- Carries a plastic sleeve that keeps wafers from leaving their cassette in a spinning rotor.
- It spans two steel discs, 140 mm apart and already welded to their rails. Each disc is 6.35 mm thick and has a 4.5 mm hole on the rod's axis.
- Sleeve: PTFE, 9.53 mm outside, 7.85 mm bore, 139 mm long, 7 g. It must not slide or turn on the rod.
- The wafers' edges lie 1.7 mm from the sleeve, on the side toward the rotor's axis. Only a loose wafer touches it.
- Motion: up to 3,000 rpm (314 rad/s), with the rod 54 mm from the rotor's axis.
- Wet with deionized water, then dried in nitrogen, at up to 100 °C. No rust.
- Two in each rotor: 300 a year.

The rod's own mass is its main load. With its sleeve it weighs 62 g, and at full speed it is flung out with 0.062 × 0.054 × 314² = 330 N. Taken as hinged at both ends, it sees 330 × 140 / 8 over a section modulus of 49 mm³, or 118 MPa at mid-span. It bows by about 0.3 mm, away from the wafers.

Bright 316L bar of 7.94 mm needs no turning. It is 0.09 mm larger than the sleeve's bore, so the PTFE grips it when cold. At 100 °C the PTFE outgrows the steel by 7.85 × 80 × 0.00011 = 0.07 mm. The 0.02 mm left is less than the bar's tolerance, so with that bore a hot sleeve can slide or turn. The sleeve's designer is asked for a bore of 7.7 mm, which leaves 0.17 mm at 100 °C. Heated to 200 °C, such a sleeve opens by 7.7 × 180 × 0.00015 = 0.21 mm, and a push takes it over the last 0.03 mm onto the cold rod. Stretched on the rod, it stands 0.1 mm nearer to the wafers, at 1.6 mm.

The rod is 139.8 mm long. At 140 mm it would fill the gap between the discs and leave no play to slip it in, as the discs are already welded. The screws pull the discs in by the 0.1 mm at each end. An M4 screw holds each end through the disc. Welding would burn the PTFE, and the sleeve can't be slid on once the rod is between the discs. The threads are 9 mm deep, which takes the 7.65 mm that a 14 mm screw reaches beyond the disc.

The model, in OpenSCAD, is of the rod without its sleeve:

```openscad
// Retaining rod.

$fn = 96;

ROD_D = 7.94;
ROD_THREAD = 9;
ROTOR_GAP = 140;
ROD_PLAY = 0.2;  // to slip the rod in between the welded discs
ROD_L = ROTOR_GAP - ROD_PLAY;
eps = 0.01;

module retaining_rod() {
    difference() {
        cylinder(d = ROD_D, h = ROD_L);
        translate([0, 0, -eps])
            cylinder(d = 4, h = ROD_THREAD + eps);
        translate([0, 0, ROD_L - ROD_THREAD])
            cylinder(d = 4, h = ROD_THREAD + eps);
    }
}

retaining_rod();
```
